This robot link carries a tilting wrist and two motors; 400 are needed a year. Distances run back from the tilt axis. At 541 mm it meets a flange with twelve M5 threads on an 88 circle at 22.5° steps, none at the quarters, and two 6 mm dowels on 94. At the axis, bearing holders with 74 mm spigots sit on faces 50 mm either side of the middle, with M3 screws on 80, twelve on the far side (+y) and six on the near. Between them swings a wrist 82 wide; at ±110° its flank stands 68 mm back at 41 above the axis, and 71 at 53. Motors 60 mm square lie crosswise at 120 and 195, on plates 72 x 84 with M4 screws at ±20 along and ±37 across. The first motor's plate lies on the far side, the second's on the near, each with a cam on an M4 screw to tension its belt. Six M4 screws hold a belt cover on each side, 61 mm from the middle. A user socket M16 x 1.5 stands on top at 192, and two M4 screws at 254.5 on the near side hold the leads' bracket. A 4 mm pin through the far arm, 47.5 above the axis, sets the tilt, J5, to zero. Leads run through to the flange. The root carries 150 N m, about 500 in an emergency stop.

The link is a hollow fork at one end and a slim tube at the other. A356, sand cast with cores, makes both in one light piece; only seats and bores are milled.

The tube is 76 mm outside with 8 mm walls. Even without its ribs, 500 N m gives 500,000 / 26,400 = 19 MPa, so stiffness matters more than strength. Four ribs taper from 109 mm across at the root to 92 at the fork. They stand at the quarters, where the flange has no screws. The root's front face has 1.2° of draft to each side of the parting; without it the pattern would drag in the sand. Screw heads can't sit flat on a cast slope, so the twelve holes are spot-faced 10 mm wide, back to a root 12 mm thick. The cast face stands 1 mm ahead of these seats' floors at the sides and 2 at the middle. The fork bars a cutter from the front, so the seats are cut from behind, with a back spot-facer through each hole.

The fork's gap is 86 mm, 2 mm clear of the wrist on each side. Its throat lies 72 mm back, and above and below 41 mm it leans away by 14°. A straight throat would leave under 1 mm between the wrist's flank and the raw casting; now it is almost 4.

Windows 63 mm wide let the motors in from both sides, and 10 mm ledges carry their plates.

CAD program (CadQuery, mm):

```python
"""Forearm."""

import math
import cadquery as cq

FOREARM_LENGTH = 715
DRAFT = 1.2
LEAD_IN = 0.5  # chamfer on pilots and bearing seats
SLIP = 0.04
PITCH = {3: 0.5, 4: 0.7, 5: 0.8, 6: 1, 8: 1.25, 10: 1.5, 16: 2}
TAP_DRILL = {3: 2.5, 4: 3.3, 5: 4.2, 6: 5, 8: 6.8, 10: 8.5}
CLEAR = {3: 3.4, 4: 4.5, 5: 5.5, 6: 6.6, 8: 9, 10: 11}

SPLINE_SCREWS = 12
J4_FLANGE_X = (-184, -156)
J4_RECESS = 10
ROOT_X, ROOT_R, ROOT_T, ROOT_PCD, DOWEL_R = FOREARM_LENGTH + J4_FLANGE_X[0] + J4_RECESS, 55, 12, 88, 47
SHANK_R, SHANK_BORE_R, RIB_R, RIB_T = 38, 30, (46, 54.5), 13
FORK_L, FORK_R, FORK_HALF, FORK_GAP, FORK_THROAT = 220, 52, 61, 43, 72
THROAT_FLARE, THROAT_FLARE_Z = 14, 41  # above and below this height the throat leans back, along the wrist's flank at the ends of J5
FORK_SEAT, FORK_RECESS_R, FORK_ROOM_R, FORK_ROOM_X, LEDGE_T, LEDGE_GAP = 50, 43, 45, 81, 10, 31.5
COVER_SCREW_R = 47.5
COVER_SCREW_X = (28, 188)
J5_CENTRES, J6_CENTRES = 120, 195
USER_SOCKET_X, USER_SOCKET_Z = 192, 56
FORK_BORE_D = 74
FORK_PCD = 80
J5_PIN_D = 4  # a pin through the far arm into the wrist sets J5 to zero
LEAD_FOOT_X = (249, 260)
LEAD_SCREW_Z = (-10, 6)
PLATE_SIZE = (72, 84)
PLATE_SLOTS = (20, 37)
CAM_D = 13


def drill(places, d, depth, tapped=False):
    """A pattern of like holes, along the normal of their workplane; a blind thread has its core hole below it."""
    holes = places.circle(d / 2).extrude(depth)
    if tapped:
        core_depth = depth + math.copysign(2 * PITCH[d], depth)
        holes = holes.union(places.circle(TAP_DRILL[d] / 2).extrude(core_depth))
    return holes


def lead_in(at, inward, d):
    """The chamfer at the mouth of a bore."""
    return cq.Solid.makeCone(d / 2 + LEAD_IN, d / 2, LEAD_IN, cq.Vector(*at), cq.Vector(*inward))


def side_plane(y):
    """Sketch x is x and sketch y is z; it faces the near side."""
    return cq.Workplane("XZ", origin=(0, y, 0))


CORNERS = [(sx, sy) for sx in (-1, 1) for sy in (-1, 1)]
CAM_AT, CAM_SIDE = (PLATE_SIZE[0] + CAM_D) / 2, PLATE_SLOTS[1] - 1  # a cam's screw, from its motor's axis
ROOT_ANGLES = [math.radians(360 * k / 16) for k in range(16) if k % 4]  # three between each two ribs
ROOT_POINTS = [(ROOT_PCD / 2 * math.cos(a), ROOT_PCD / 2 * math.sin(a)) for a in ROOT_ANGLES]
DOWEL_D = 6
COVER_SCREWS = [(-COVER_SCREW_R, 0), (FORK_L + COVER_SCREW_R, 0)] + [(x, s * COVER_SCREW_R) for x in COVER_SCREW_X for s in (-1, 1)]


def fork_slot(y, radius):
    """The long round outline of the fork and its covers."""
    return side_plane(y).center(FORK_L / 2, 0).slot2D(FORK_L + 2 * radius, 2 * radius)


def shank_section(rib_r):
    """The forearm's tube with its four ribs."""
    rib = [
        (20, -RIB_T / 2 - 1),
        (rib_r, 0.8 - RIB_T / 2),
        (rib_r, RIB_T / 2 - 0.8),
        (20, RIB_T / 2 + 1),
        (20, -RIB_T / 2 - 1),
    ]
    section = cq.Sketch().circle(SHANK_R)
    for k in range(4):
        section = section.polygon(rib, angle=90 * k)
    return (
        section.clean()
        .reset()
        .vertices()
        .filter(lambda v: v.Center().Length > rib_r - 0.1)
        .fillet(4)
        .reset()
        .vertices()
        .filter(lambda v: abs(v.Center().Length - SHANK_R) < 0.01)
        .fillet(2)
        .reset()
    )


def forearm_skin():
    """Parted on y = 0."""
    root = ROOT_X - ROOT_T
    fork = (
        fork_slot(0, FORK_R + FORK_HALF * math.tan(math.radians(DRAFT)))
        .extrude(FORK_HALF, taper=DRAFT)
        .mirror("XZ", union=True)
    )
    shank_x = FORK_L + 10
    shank = (
        cq.Workplane("YZ", origin=(shank_x, 0, 0))
        .placeSketch(
            shank_section(RIB_R[0]),
            shank_section(RIB_R[1]).moved(cq.Location((0, 0, root + 1 - shank_x))),
        )
        .loft(ruled=True)
    )

    # the back of the flange falls away from the parting
    half = ROOT_R + 1
    rise = half * math.tan(math.radians(DRAFT))
    roof = (
        cq.Workplane("XY", origin=(0, 0, -half))
        .polyline([(root - 1, -half), (ROOT_X, -half), (ROOT_X, half), (root - 1, half), (root - 1 - rise, 0)])
        .close()
        .extrude(2 * half)
    )
    flange = cq.Workplane("YZ", origin=(root - 5, 0, 0)).circle(ROOT_R).extrude(ROOT_T + 5).intersect(roof)

    boss = cq.Workplane("XY", origin=(USER_SOCKET_X, 0, USER_SOCKET_Z)).circle(13).extrude(-8)
    return fork.union(shank).union(flange).union(boss)


def forearm_rooms():
    """The motor room with its windows and the tube's bore; and the gap of the fork."""
    reach = 30
    room_half = FORK_SEAT - LEDGE_T
    room = (
        side_plane(room_half)
        .moveTo(FORK_ROOM_X, -FORK_ROOM_R)
        .lineTo(FORK_L, -FORK_ROOM_R)
        .threePointArc((FORK_L + FORK_ROOM_R, 0), (FORK_L, FORK_ROOM_R))
        .lineTo(FORK_ROOM_X, FORK_ROOM_R)
        .close()
        .extrude(2 * room_half)
        .edges("|Y and <X")
        .fillet(5)
        .faces("|Y")
        .edges()
        .fillet(2)
    )
    window_l = FORK_L + 25 - FORK_ROOM_X
    windows = (
        cq.Workplane("XY")
        .box(window_l, 2 * (FORK_HALF + reach), 2 * LEDGE_GAP)
        .edges("|Y")
        .fillet(6)
        .translate((FORK_ROOM_X + 3 + window_l / 2, 0, 0))
    )
    tube = cq.Workplane("YZ", origin=(FORK_L, 0, 0)).circle(SHANK_BORE_R).extrude(ROOT_X + reach - FORK_L)

    gap_l = FORK_THROAT + FORK_R + reach
    gap = (
        cq.Workplane("XY")
        .box(gap_l, 2 * FORK_GAP, 2 * THROAT_FLARE_Z)
        .edges("|Z and >X")
        .fillet(3)
        .translate((FORK_THROAT - gap_l / 2, 0, 0))
    )
    rise = FORK_R + reach - THROAT_FLARE_Z
    lean = rise * math.tan(math.radians(THROAT_FLARE))
    upper = cq.Solid.extrudeLinear(gap.faces(">Z").val(), cq.Vector(lean, 0, rise))
    lower = cq.Solid.extrudeLinear(gap.faces("<Z").val(), cq.Vector(lean, 0, -rise))
    return room, windows, tube, gap, upper, lower


forearm = forearm_skin()
for room in forearm_rooms():
    forearm = forearm.cut(room)

# The two sides of the fork: bore, the belt motor's plate and cam, and the cover; way is 1 on the far side
for way, centres, case_screws in ((1, J5_CENTRES, SPLINE_SCREWS), (-1, J6_CENTRES, 6)):
    seat, rim = side_plane(way * FORK_SEAT), side_plane(way * FORK_HALF)
    arm_t = FORK_SEAT - FORK_GAP
    plate = [(centres + sx * PLATE_SLOTS[0], sz * PLATE_SLOTS[1]) for sx, sz in CORNERS]
    forearm = (
        forearm.cut(fork_slot(way * FORK_HALF, FORK_RECESS_R).extrude(way * (FORK_HALF - FORK_SEAT)))
        .cut(seat.circle(FORK_BORE_D / 2).extrude(way * arm_t))
        .cut(lead_in((0, way * FORK_SEAT, 0), (0, -way, 0), FORK_BORE_D))
        .cut(drill(seat.polarArray(FORK_PCD / 2, 0, 360, case_screws), 3, way * arm_t))
        .cut(drill(seat.pushPoints(plate), 4, way * LEDGE_T))
        .cut(drill(seat.pushPoints([(centres - CAM_AT, CAM_SIDE)]), 4, way * (LEDGE_T + 2), tapped=True))
        .cut(drill(rim.pushPoints(COVER_SCREWS), 4, way * 8, tapped=True))
    )

# Root flange: screws, spot-faces for their heads, cut from behind through the holes, and dowels
root_face = cq.Workplane("YZ", origin=(ROOT_X, 0, 0))
root_back = cq.Workplane("YZ", origin=(ROOT_X - ROOT_T - 3, 0, 0))
dowel_hole_d = DOWEL_D + SLIP / 2
forearm = (
    forearm.cut(drill(root_back.pushPoints(ROOT_POINTS), 10, 3))
    .cut(drill(root_face.pushPoints(ROOT_POINTS), CLEAR[5], -ROOT_T))
    .cut(drill(root_face.pushPoints([(-DOWEL_R, 0), (DOWEL_R, 0)]), dowel_hole_d, -9))
)
for y in (-DOWEL_R, DOWEL_R):
    forearm = forearm.cut(lead_in((ROOT_X, y, 0), (-1, 0, 0), dowel_hole_d))

# User socket, J5 pin and lead bracket
user_socket = cq.Workplane("XY", origin=(USER_SOCKET_X, 0, USER_SOCKET_Z))
lead_screws = [(sum(LEAD_FOOT_X) / 2, z) for z in LEAD_SCREW_Z]
forearm = (
    forearm.cut(user_socket.circle(16 / 2).extrude(-(USER_SOCKET_Z - FORK_ROOM_R + 1)))
    .cut(drill(side_plane(FORK_HALF).pushPoints([(0, COVER_SCREW_R)]), J5_PIN_D, FORK_HALF - FORK_GAP))
    .cut(drill(side_plane(-FORK_SEAT).pushPoints(lead_screws), 4, -LEDGE_T))
)

result = forearm
```
